Please design the cover that closes the underside of a micro servo and houses its circuit board. Datum: bottom face Z 0, lead-end face X 0, centre line Y 0; millimetres.

The middle case meets it at Z 5.9, outline 19.8 × 8.2, with a spigot 0.6 long whose sides stand 0.54 inside that outline. Four 1.0 screws come up from below, 0.95 from the faces; heads are 1.9 across and 0.83 high. The motor, 6.0 across at X 16.1, ends at Z 2.8.

The board is 10.95 × 6.9 × 0.8 and tilts by 9°: its underside is at Z 2.8 at X 1.95 and at Z 1.1 at X 12.8. The flat lead, 2.8 wide and 0.9 thick, leaves at 45°, its middle crossing Z 0 at X 0.95. A tongue on the middle case presses it from above, down to 0.65. Overall height matters. Volume is 200,000 a year.

A deep cup with 0.5 walls clears the motor and takes the spigot inside its rim. It is moulded in PA6, which flows into that wall; its walls draft by 0.6°.

The corners stay solid as posts around the screws. Outside, they are stepped back by 0.35, so the heads stand 0.48 proud instead of 0.83. Inside, feet rise to Z 1.0 and leave 0.65 of plastic under each head.

Two pairs of sloping ledges, 0.6 wide, carry the board's edges at 9°. Stops stand 0.1 beyond its low end.

A window 3.2 wide cuts across the bottom edge at the lead's end. Its inner side rises to Z 0.9 as a 45° seat, parallel to the tongue and 0.65 from it. Closing the screws therefore clamps the lead, which should spare the solder joints a tug.

The model, in build123d:

```python
"""Bottom cover."""

import math
from build123d import *

LENGTH, WIDTH = 19.8, 8.2
WALL = 0.5  # thin-wall moulding: gears of 7 run inside a case of 8.2
DRAFT = 0.6  # degrees
CORNER_R, EDGE_R, INSIDE_R, ROOT_R = 0.4, 0.3, 0.25, 0.15
LOWER_SEAM = 5.9
LIP_LEAD = 0.1
SCREW_IN, POST_R, FOOT_R, FOOT_TOP = 0.95, 0.85, 1.4, 1.0
SCREW_CLEAR = 1.05
NOTCH_R, NOTCH_DEEP = 1.05, 0.35
SCREWS = [(x, y) for x in (SCREW_IN, LENGTH - SCREW_IN) for y in (SCREW_IN - WIDTH / 2, WIDTH / 2 - SCREW_IN)]
BOARD_Z, BOARD_TILT, BOARD_FROM, BOARD_TO = 2.8, 9, 1.95, 12.9
BOARD_THICK = 0.8
BOARD_PLAY = 0.1
BOARD_SEAT = Pos(BOARD_FROM, 0, BOARD_Z) * Rot(0, BOARD_TILT, 0) * Pos(-BOARD_FROM, 0, 0)
LEDGE_LONG, LEDGE_IN, END_STOP = 1.0, 0.6, 0.6
CLAMP_GAP = 0.65
SEAT_TOP = 0.9
SEAT_LAND = 0.15
WINDOW_WIDE = 3.2
LEAD_OUT = 0.95
BASE = (Align.CENTER, Align.CENTER, Align.MIN)


def level(z):
    return Plane.XY.offset(z)


def lean(high):
    """What the draft takes off a wall over that height."""
    return high * math.tan(math.radians(DRAFT))


def drafted(plan, high, edge=0.0):
    """A prism on the plan that narrows away from it by the draft, its far edge rounded; it hangs down if high is negative."""
    with BuildPart() as prism:
        extrude(plan, high, dir=(0, 0, 1))
        sides = prism.faces().filter_by(lambda face: abs(face.normal_at().Z) < 0.5)
        draft(sides, level(plan.bounding_box().min.Z), math.copysign(DRAFT, high))
        if edge:
            fillet(prism.edges().group_by(Axis.Z)[-1 if high > 0 else 0], edge)
    return prism.part


def outline(z, inset=0.0):
    """The case's plan."""
    with BuildSketch(level(z)) as plan:
        with Locations((LENGTH / 2, 0)):
            RectangleRounded(LENGTH - 2 * inset, WIDTH - 2 * inset, CORNER_R)
    return plan.sketch


def corners(radius):
    """The four corners of the plan, each rounded about its screw."""
    side = 2 * (SCREW_IN + radius)
    with BuildSketch() as plan:
        with Locations((LENGTH / 2, 0)), GridLocations(LENGTH, WIDTH, 2, 2):
            RectangleRounded(side, side, radius)
    return plan.sketch


def room(z, wall=WALL, post=POST_R):
    """The plan inside the walls and the screw posts."""
    with BuildSketch(level(z)) as plan:
        with Locations((LENGTH / 2, 0)):
            Rectangle(LENGTH - 2 * wall, WIDTH - 2 * wall)
        add(corners(post), mode=Mode.SUBTRACT)
        fillet(plan.vertices().filter_by(lambda v: min(v.X, LENGTH - v.X, WIDTH / 2 - abs(v.Y)) < wall + 0.001), INSIDE_R)
    return plan.sketch


def jaw_x(z, side):
    """Where a face of the lead's clamp lies at that height: side is -1 for the tongue's, 1 for the seat's."""
    return LEAD_OUT + z + side * CLAMP_GAP / math.sqrt(2)


def on_board(x, z):
    """Where a point of the board's own frame lies in the servo's, as X and Z."""
    point = (BOARD_SEAT * Pos(x, 0, z)).position
    return point.X, point.Z


with BuildPart() as cup:
    add(drafted(outline(LOWER_SEAM), -LOWER_SEAM, EDGE_R))
    add(drafted(room(LOWER_SEAM), WALL - LOWER_SEAM, ROOT_R), mode=Mode.SUBTRACT)
    # Feet of the screw posts
    with BuildSketch(level(WALL)):
        add(corners(FOOT_R))
        with Locations((LENGTH / 2, 0)):
            Rectangle(LENGTH - WALL * 2, WIDTH - WALL * 2, mode=Mode.INTERSECT)
    extrude(amount=FOOT_TOP - WALL)
    # Sloping ledges of the board, and the stops at its low end
    stop, stop_top = on_board(BOARD_TO + BOARD_PLAY, BOARD_THICK)
    high = [on_board(x, 0) for x in (SCREW_IN + WALL, BOARD_FROM + LEDGE_LONG)]
    low = [on_board(x, 0) for x in (BOARD_TO - LEDGE_LONG, BOARD_TO + BOARD_PLAY)]
    for side in (-1, 1):
        with BuildSketch(Plane.XZ.offset(side * (WIDTH / 2 - WALL - LEDGE_IN / 2))):
            Polygon((high[1][0], WALL), high[1], high[0], (high[0][0], WALL), align=None)
            Polygon((stop + END_STOP, WALL), (stop + END_STOP, stop_top), (stop, stop_top), low[1], low[0], (low[0][0], WALL), align=None)
        extrude(amount=LEDGE_IN / 2, both=True)
    # Steps for the screw heads, and the screws' holes
    extrude(corners(NOTCH_R), NOTCH_DEEP, mode=Mode.SUBTRACT)
    with Locations(SCREWS):
        Cone(SCREW_CLEAR / 2, SCREW_CLEAR / 2 + lean(LOWER_SEAM), LOWER_SEAM, align=BASE, mode=Mode.SUBTRACT)
    # Window across the end edge; its far side rises as the seat of the lead's clamp
    with Locations((jaw_x(WALL, 1), 0, WALL)):
        Box(LEDGE_LONG, WINDOW_WIDE, SEAT_TOP - WALL, align=(Align.MIN, Align.CENTER, Align.MIN))
    with BuildSketch(Plane.XZ):
        Polygon((0, 0), (jaw_x(SEAT_LAND, 1), 0), (jaw_x(SEAT_LAND, 1), SEAT_LAND), (jaw_x(SEAT_TOP, 1), SEAT_TOP),
                (WALL + ROOT_R + LIP_LEAD, SEAT_TOP), (WALL, WALL), (0, WALL), align=None)
    extrude(amount=WINDOW_WIDE / 2, both=True, mode=Mode.SUBTRACT)

result = cup.part
```
